One of two plates that hang a robot's upper arm on its shoulder joint. From the joint's axis, down the arm: a 15 mm journal turns in it at 0, and a fixed 10 mm pin sits 26 mm down and 16 mm to one side; in a stall they carry 4.1 and 3.7 kN. Below, it bolts to a block 58 to 114 mm down, with M5 screws 19.5 mm to each side at 65 and 80 mm and 4 mm dowels between them at 72.5 mm. Where the plate is used in front, it also holds a cylinder's anchor, which has a 16 mm spigot, 4 mm long, at 85 mm and M6 screws 17 mm above and below that run through the plate into the block, and pushes along the arm with up to 7.9 kN. Two arm plates start 87 mm down, 39 mm apart. At the joint there is 9.6 mm of axial room. An M3 screw for a sensor strip sits 18 mm from the axis. Four a year.

The joint wants a long bearing and the rest wants little weight, so the plate is 8 mm thick down to 34 mm below the axis and 7 mm from there on. The upper part takes a flanged, lined bush in a 17 mm hole. With its 1 mm flange the bush fits the axial room.

Below 86.5 mm the full width would hit the arm plates. A 28 mm tongue runs on between them, to reach the anchor's lower screw.

The anchor's spigot sits in a reamed hole, so its M6 screws needn't take the thrust in shear: the hole's lead-in leaves 3.7 mm of the spigot bearing, and 7,900 N / (16 × 3.7 mm²) = 133 MPa, which 7075-T6 bears. Between the joint's bore and the 10 mm pin hole 17 mm of metal remains.

It is milled from plate because of the step. Bush, pin and dowel holes are reamed in one set-up, since their spacing sets the joint's geometry.

The part in FreeCAD (millimetres):

```python
"""Left ear plate. The joint's axis is x, and the arm hangs along -z; x = 0 is the arm's middle, and the plate's inner face lies at x = 25."""

import math
import FreeCAD as App
import Part
from FreeCAD import Vector

SCREW = {3: (5.5, 2.5, 0.5, 3.4), 4: (7, 3, 0.7, 4.5), 5: (8.5, 4, 0.8, 5.5), 6: (10, 5, 1, 6.6), 8: (13, 6, 1.25, 9)}
LEAD_IN, PRESS = 0.3, 0.02  # chamfer at the mouth of a close hole; how much a seat is under its bearing or dowel, and a slip hole over its dowel
BIG_PIN_D = 10
PLAY = 0.1
JOURNAL_D, BUSH_WALL = 15, 1  # of the joint
JOINT_BUSH_D = JOURNAL_D + 2 * BUSH_WALL
LINK_T = 6
BALL_JOINT = (19, 6, 16, 9)  # GE10C: ring's diameter and width, ball's diameter and width
ARM_PRONG_IN, ARM_LINK_T = BALL_JOINT[3] / 2 + PLAY, 6.5
ARM_LINK_IN = ARM_PRONG_IN + LINK_T + BUSH_WALL + 2 * PLAY
FRAME_IN = ARM_LINK_IN + ARM_LINK_T + BUSH_WALL + 2 * PLAY
FRAME_T, EAR_IN, EAR_T = 5, 25, 7
FRAME_OUT, EAR_OUT = FRAME_IN + FRAME_T, EAR_IN + EAR_T
JOINT_OUT, EAR_SEAM = EAR_OUT + 1, -34  # the plate is thicker above its seam
TETHER_SCREW = 18
TETHER_TURN = (225, 165, 0)
J2_ARM_PIN = (-16, -26)
FORK_PITCH = 34
SPIGOT_D = 16
J3_ANCHOR_Z = -85
EAR_R = 20.5
ARM_BLOCK_Z = (-58, -87, -114)  # top, shoulder, bottom
EAR_SCREWS = [(s * FRAME_IN, z) for s in (1, -1) for z in (-65, -80)]
ARM_DOWEL = (4, 10)
EAR_DOWELS = [(s * FRAME_IN, -72.5) for s in (1, -1)]
X = Vector(1, 0, 0)


def bore(places, d, depth):
    """A hole that goes through, or has a flat floor."""
    return [Part.makeCylinder(d / 2, depth, place, -X) for place in places]


def ream(places, d, depth):
    """A close hole that goes through, with a lead-in at both ends."""
    r = d / 2
    tools = bore(places, d, depth)
    for place in places:
        tools.append(Part.makeCone(r + LEAD_IN, r, LEAD_IN, place, -X))
        tools.append(Part.makeCone(r + LEAD_IN, r, LEAD_IN, place - X * depth, X))
    return tools


def outline(corners, x):
    """A face across x from (y, z, radius) corners."""
    points = [Vector(x, y, z) for y, z, radius in corners]
    arcs = []
    for i, (y, z, radius) in enumerate(corners):
        corner = points[i]
        back = (points[i - 1] - corner).normalize()
        ahead = (points[(i + 1) % len(points)] - corner).normalize()
        half = back.getAngle(ahead) / 2
        run = radius / math.tan(half)
        middle = (back + ahead).normalize() * (radius / math.sin(half) - radius)
        arcs.append((corner + back * run, corner + middle, corner + ahead * run))
    edges = []
    for i, arc in enumerate(arcs):
        edges.append(Part.LineSegment(arcs[i - 1][2], arc[0]).toShape())
        edges.append(Part.Arc(*arc).toShape())
    return Part.Face(Part.Wire(edges))


def slab(x, y, z):
    """A box between the given pairs of coordinates."""
    return Part.makeBox(x[1] - x[0], y[1] - y[0], z[1] - z[0], Vector(x[0], y[0], z[0]))


def both(half):
    return (-half, half)


def along_x(x, points):
    """Places on a face that looks along x, from (y, z) points."""
    return [Vector(x, y, z) for y, z in points]


def polar(radius, angle):
    return (radius * math.cos(math.radians(angle)), radius * math.sin(math.radians(angle)))


def fork_screws(z):
    return [(0, z + d) for d in both(FORK_PITCH / 2)]


top, shoulder, bottom = ARM_BLOCK_Z
corners = [(EAR_R, EAR_R, EAR_R - 0.5), (-EAR_R - 3, EAR_R, EAR_R - 1), (-31, -34, 10), (-FRAME_OUT, -46, 10), (-FRAME_OUT, shoulder + 0.5, 2), (-14, shoulder + 0.5, 4), (-14, bottom, 4),
           (14, bottom, 4), (14, shoulder + 0.5, 4), (FRAME_OUT, shoulder + 0.5, 2), (FRAME_OUT, -24, 20), (EAR_R, -10, 20)]
ear = outline(corners, EAR_IN).extrude(X * (JOINT_OUT - EAR_IN))
ear = ear.cut(slab((EAR_OUT, JOINT_OUT), both(2 * EAR_R), (bottom, EAR_SEAM)))

holes = ream(along_x(JOINT_OUT, [(0, 0)]), JOINT_BUSH_D, JOINT_OUT - EAR_IN)
holes += ream(along_x(JOINT_OUT, [J2_ARM_PIN]), BIG_PIN_D, JOINT_OUT - EAR_IN)
holes += bore(along_x(JOINT_OUT, [polar(TETHER_SCREW, TETHER_TURN[1])]), 3, JOINT_OUT - EAR_IN)
holes += bore(along_x(EAR_OUT, EAR_SCREWS), SCREW[5][3], EAR_T)
holes += ream(along_x(EAR_OUT, EAR_DOWELS), ARM_DOWEL[0] + PRESS, EAR_T)
holes += bore(along_x(EAR_OUT, fork_screws(J3_ANCHOR_Z)), SCREW[6][3], EAR_T)
holes += ream(along_x(EAR_OUT, [(0, J3_ANCHOR_Z)]), SPIGOT_D, EAR_T)

result = ear.cut(holes)
Part.show(result)
```
